- Joins a ball nut, a linear guide and a tool arm in a vertical lift. Each machine has two, one of them upside down: 600 a year.
- Datum: screw axis, z 0 at the middle between nut face and arm face, which lie at z -24 and +24 mm.
- Nut: body 24 mm, four M4 screws on a 32 mm circle at 60°, 120°, 240° and 300°.
- Two guide blocks bear at x 16, centred on y -49, z 2.5 and -40.5. Each is 32 mm wide, with M3 threads 4 deep on 25 x 20.
- Arm: M5 screws at x -14 and 9, y -49; 4 mm locating pins at x -15.5 and 11.5, y -39.
- Rubber stops, 12 mm across and lying along x, meet both end faces at y -25.5.
- Sensor flag on the face at y 22: M3 at x 0, z ±5.
- Worst load: 300 N along z at the tool's far corner, x -160, y -106.
- Room: x above -23, y above -72.

The load hangs far from the screw, so the guide blocks take a couple. Being 43 mm apart, each sees 300 x 160/43 = 1.12 kN one way and 300 x 106/43 = 0.74 kN the other.

The body is only 48 mm high, so a leg reaches down to z -56 for the second block. It ends at y -33, which lets the rubber stop pass beside it with 1.5 mm to spare.

Milling from 6061 puts both blocks on one face. The nut's seat is bored with that face against the fixed jaw, so screw and rail run parallel.

Deep counterbores leave 16.5 mm under the M3 heads. A 20 mm screw then enters the blocks by 3.5 of their 4 mm. Two pins beside the upper block set its position, and two more locate the arm, so a carriage can be replaced without adjusting. Nothing depends on which way is up.

The model, in build123d:

```python
"""Carriage."""

from math import cos, radians, sin
from build123d import *

DOWN = (Align.CENTER, Align.CENTER, Align.MAX)
WAYS = {"+X": (1, 0, 0), "-X": (-1, 0, 0), "+Y": (0, 1, 0), "-Y": (0, -1, 0), "+Z": (0, 0, 1), "-Z": (0, 0, -1)}
CLEAR = {3: 3.4, 4: 4.5, 5: 5.5, 6: 6.6}  # clearance holes by thread
LEAD_IN = 0.5
DOWEL_HOLE = 7.5


def polar(r, angle):
    return r * cos(radians(angle)), r * sin(radians(angle))


def grid(du, dv, nu=2, nv=2):
    return [((i - (nu - 1) / 2) * du, (j - (nv - 1) / 2) * dv) for i in range(nu) for j in range(nv)]


def around(centre, points):
    return [(centre[0] + u, centre[1] + v) for u, v in points]


FLAG_SCREWS = grid(0, 10, 1, 2)
COLUMN_X = 313
RAIL_Y = 25
GUIDE_W = 32
GUIDE_H = 16
GUIDE_SCREWS = grid(25, 20)
GUIDE_Z = (2.5, -40.5)  # two blocks on each carriage, the second on its leg
SCREW_X, SCREW_Y = 281, 74
REACH = COLUMN_X - SCREW_X  # from a ball screw to the column
CARRIAGE_X, CARRIAGE_Y, CARRIAGE_H = (-20, REACH - GUIDE_H), (-66, 22), 48
CARRIAGE_GRIP, LEG_Y, LEG_Z, LEG_R = 16.5, -33, -56, 6.5
NUT_D = 24
NUT_SCREWS = [polar(16, a) for a in (60, 120, 240, 300)]
GUIDE_PINS = [(RAIL_Y + GUIDE_W / 2 + 2 - SCREW_Y, GUIDE_Z[0] + z) for z in (-10, 10)]
ARM_SCREWS, ARM_PINS = [(x, RAIL_Y - SCREW_Y) for x in (-14, 9)], [(x, RAIL_Y + 10 - SCREW_Y) for x in (-15.5, 11.5)]


def seats(way, level, points):
    """Places on a face that looks this way; each point gives the two other coordinates, in the order x, y, z."""
    axis = "XYZ".index(way[1])
    return [Plane((*p[:axis], level, *p[axis:]), x_dir=(0, 1, 0) if axis == 0 else (1, 0, 0), z_dir=WAYS[way]).location for p in points]


def holes(way, level, points, d, depth, counterbore=None, sink=None):
    """Holes into the face that looks this way; counterbore: (diameter, depth); sink: the mouth of a 90 degree countersink or lead-in."""
    with Locations(*seats(way, level, points)):
        Cylinder(d / 2, depth, align=DOWN, mode=Mode.SUBTRACT)
        if counterbore:
            Cylinder(counterbore[0] / 2, counterbore[1], align=DOWN, mode=Mode.SUBTRACT)
        if sink:
            Cone(d / 2, sink / 2, (sink - d) / 2, align=DOWN, mode=Mode.SUBTRACT)


def rounded(corners, radii):
    """A sketch through the corners; radii: one for all, or one for each (0 leaves it sharp)."""
    with BuildSketch() as sketch:
        with BuildLine():
            Polyline(*corners, close=True)
        make_face()
        for corner, r in zip(corners, radii if isinstance(radii, (list, tuple)) else [radii] * len(corners)):
            if r:
                fillet(sketch.vertices().sort_by_distance(corner)[0], r)
    return sketch.sketch


def prism(sketch, axis, start, end, mode=Mode.ADD):
    """Extrudes a sketch along an axis from start to end; the sketch lies in the two other coordinates."""
    plane = {"X": Plane.YZ.offset(start), "Y": Plane.XZ.offset(-start), "Z": Plane.XY.offset(start)}[axis]
    extrude(plane * sketch, amount=end - start, dir=WAYS["+" + axis], mode=mode)


def oblong(u, v, r=0):
    """A rectangle from u[0] to u[1] and from v[0] to v[1], with corners of radius r."""
    return rounded([(u[0], v[0]), (u[1], v[0]), (u[1], v[1]), (u[0], v[1])], r)


CARRIAGE_SCREWS = [p for z in GUIDE_Z for p in around((RAIL_Y - SCREW_Y, z), GUIDE_SCREWS)]

top, (near, far), leg = CARRIAGE_H / 2, CARRIAGE_Y, CARRIAGE_X[1] - CARRIAGE_GRIP
with BuildPart() as carriage:
    prism(rounded([(near, LEG_Z), (LEG_Y, LEG_Z), (LEG_Y, -top), (far, -top), (far, top), (near, top)], [2, 2, LEG_R, 2, 2, 2]), "X", *CARRIAGE_X)
    prism(oblong(CARRIAGE_Y, (LEG_Z, -top)), "X", CARRIAGE_X[0], leg, Mode.SUBTRACT)
    holes("-Z", -top, [(0, 0)], NUT_D, CARRIAGE_H, sink=NUT_D + 2 * LEAD_IN)
    holes("-Z", -top, NUT_SCREWS, 4, 12)
    holes("+Z", top, ARM_SCREWS, 5, 15)
    holes("+Z", top, ARM_PINS, 4, DOWEL_HOLE)
    holes("+X", CARRIAGE_X[1], GUIDE_PINS, 4, DOWEL_HOLE)
    holes("-X", CARRIAGE_X[0], CARRIAGE_SCREWS, CLEAR[3], CARRIAGE_X[1] - CARRIAGE_X[0], counterbore=(6, leg - CARRIAGE_X[0]))  # MGN15C blocks
    holes("+Y", CARRIAGE_Y[1], FLAG_SCREWS, 3, 7.5)

result = carriage.part
```
